Design the motor-side wall of a 600 mm belt conveyor for produce packs. Measure x from its upstream end, z from the base rail's top and y from the belt's middle.

- Base rail: 50 wide, centred at y 400, starting at x 165; M8 threads at x 330, 475 and 640, y 404. A bridge's feet share the first two screws.
- Slider bed: outer face at y 346; M6 threads at x 175 and 625, z 98 and 120.
- Tail axle: M10 end screw at z 94, moved between x 37 and 57 to tension the belt.
- Drive shaft: 20 mm, at x 705, z 94, with a cone that is still 23 mm thick at the wall's inner face; its flange bearing outside has four M10 screws on a 64 mm square.
- Gearmotor's torque post: 54 long, M8 screw at x 605, z 49, up to 230 N sideways.
- Next conveyor: its tilting wall, in the same plane, swings back to x 754.
- One 8 mm motor cable and the signal lamps' 4.5 mm lead cross inward.

The belt's top is at z 136. Packs must not slide off sideways. Damp hall, 30 a year.

One 4 mm S235 sheet, laser-cut, folded and painted against the damp, does the work of wall, foot and edge guard. The foot turns outward to y 420, so the M8 screws can be reached from above with the belt in place. They are tightened before the gearmotor is hung, which then covers those at x 475 and 640. The foot starts at x 165 with the rail; ahead of that the wall overhangs.

The wall rises to z 162, 26 mm above the belt, and keeps packs on. A 30 mm lip folded inward stiffens its top and ends 20 mm short of the belt's edge.

The tail axle gets an 11 mm slot with 20 mm of travel. The drive shaft passes a 28 mm hole. One of 24 mm would leave only 0.5 mm round its 23 mm cone, and the shaft could rub: the wall's 11 mm holes for the bearing's M10 screws let it sit 0.5 mm off, and the 12 mm holes in the bearing's flange 1 mm more. With 28 mm there is 2.5 mm round the cone, of which 1 mm is left at worst. Four millimetres hold only three threads of M8, so the torque post screws into a welded bush 12 mm long. A 20 mm hole takes the motor cable's grommet, and an upright 31 x 7 slot the lamps' lead. Holes close to a bend are drilled after folding, so they stay round.

The model, in FreeCAD:

```python
"""Far infeed side."""

import FreeCAD as App
import Part
from FreeCAD import Vector

CLEAR = {3: 3.4, 4: 4.5, 5: 5.5, 6: 6.6, 8: 9, 10: 11, 12: 13.5}
BUSH = {4: (7, 8), 5: (9, 10), 6: (11, 10), 8: (13, 12)}  # weld-in threaded bushes: hole and length
BASE_TOP = 890
LENGTH, DRIVE, FOOT_BOLT_X, FOOT_FROM = 750, 705, (330, 475, 640), 165
PACK_LEVEL = 1026
BELT_T = 2
DRUM_D = 80
SHAFT_D = 20
SIDE_Y, SIDE_T, SIDE_TOP, SIDE_LIP, SIDE_FOOT, FOOT_BOLT_Y = 350, 4, 162, 30, 420, 404
INSIDE_Y = SIDE_Y - SIDE_T
BED_TOP = PACK_LEVEL - BASE_TOP - BELT_T
BED_FROM = 135
BED_SCREW_Z = (98, 120)
DRUM_Z = BED_TOP - DRUM_D / 2
TAIL_X = 47
TAKE_UP = 20
BED_GAP = 46  # from the end of a bed to its drive drum's axis
LIP_HOLE, LIP_HOLE_Y, INFEED_LIP_X = 11, SIDE_Y - 19, 630
SQUARE_BOLTS = [(u, v) for u in (-32, 32) for v in (-32, 32)]  # UCF204
LEAD_SLOT, CABLE_HOLE = (-62, 55), (-160, 28)  # from the drive drum and the foot
GROMMET_D = 20
LEAD_HOLE = 7
LEAD_SLOT_L = 24
ARM_POST = (100, -45)


def moved(points, u, v):
    return [(a + u, b + v) for a, b in points]


def folded(t):
    """The sheet t thick with its foot and lip, with an inner bend radius of t."""
    corners = [
        (SIDE_FOOT, 0), (INSIDE_Y, 0), (INSIDE_Y, SIDE_TOP - t), (SIDE_Y - SIDE_LIP, SIDE_TOP - t),
        (SIDE_Y - SIDE_LIP, SIDE_TOP), (SIDE_Y, SIDE_TOP), (SIDE_Y, t), (SIDE_FOOT, t),
    ]
    points = [Vector(0, y, z) for y, z in corners]
    sheet = Part.Face(Part.makePolygon(points + points[:1])).extrude(Vector(LENGTH, 0, 0))
    inner = [(SIDE_Y, t), (INSIDE_Y, SIDE_TOP - t)]
    outer = [(INSIDE_Y, 0), (SIDE_Y, SIDE_TOP)]
    for radius, bends in ((t, inner), (2 * t, outer)):
        middles = [Vector(LENGTH / 2, y, z) for y, z in bends]
        edges = [e for e in sheet.Edges if any(e.CenterOfMass.distanceToPoint(m) < 0.01 for m in middles)]
        sheet = sheet.makeFillet(radius, edges)
    return sheet


def web_holes(centres, d):
    return [Part.makeCylinder(d / 2, SIDE_T + 2, Vector(x, INSIDE_Y - 1, z), Vector(0, 1, 0)) for x, z in centres]


def flange_holes(centres, d, bottom):
    return [Part.makeCylinder(d / 2, SIDE_T + 2, Vector(x, y, bottom - 1)) for x, y in centres]


def web_slot(x, z, between, width, angle=0):
    y, half, r = INSIDE_Y - 1, between / 2, width / 2
    a, b = Vector(x - half, y, z - r), Vector(x + half, y, z - r)
    c, d = Vector(x + half, y, z + r), Vector(x - half, y, z + r)
    wire = Part.Wire([
        Part.LineSegment(a, b).toShape(),
        Part.Arc(b, Vector(x + half + r, y, z), c).toShape(),
        Part.LineSegment(c, d).toShape(),
        Part.Arc(d, Vector(x - half - r, y, z), a).toShape(),
    ])
    slot = Part.Face(wire).extrude(Vector(0, SIDE_T + 2, 0))
    slot.rotate(Vector(x, y, z), Vector(0, 1, 0), angle)
    return slot


part = folded(SIDE_T)

notch = Part.makeBox(FOOT_FROM + 10, SIDE_FOOT - INSIDE_Y + 20, 3 * SIDE_T + 10, Vector(-10, INSIDE_Y - 10, -10))
corner = [e for e in notch.Edges
          if abs(e.CenterOfMass.x - FOOT_FROM) < 0.01 and abs(e.CenterOfMass.z - 3 * SIDE_T) < 0.01]
part = part.cut(notch.makeFillet(2, corner))

bed_screws = [(x, z) for x in (BED_FROM + 40, DRIVE - BED_GAP - 34) for z in BED_SCREW_Z]
holes = [
    web_slot(TAIL_X, DRUM_Z, TAKE_UP, CLEAR[10]),
    *web_holes([(DRIVE, DRUM_Z)], SHAFT_D + 8),  # the shaft's cone is still 23 thick here, and its bearing can sit 1.5 off
    *web_holes(moved(SQUARE_BOLTS, DRIVE, DRUM_Z), CLEAR[10]),
    *web_holes(bed_screws, CLEAR[6]),
    *flange_holes([(x, FOOT_BOLT_Y) for x in FOOT_BOLT_X], CLEAR[8], 0),
    *web_holes(moved([CABLE_HOLE], DRIVE, 0), GROMMET_D),
    *flange_holes([(INFEED_LIP_X, LIP_HOLE_Y)], LIP_HOLE, SIDE_TOP - SIDE_T),
    *web_holes([(DRIVE - ARM_POST[0], DRUM_Z + ARM_POST[1])], BUSH[8][0]),
    web_slot(DRIVE + LEAD_SLOT[0], LEAD_SLOT[1], LEAD_SLOT_L, LEAD_HOLE, 90),
]

result = part.cut(holes)
Part.show(result)
```
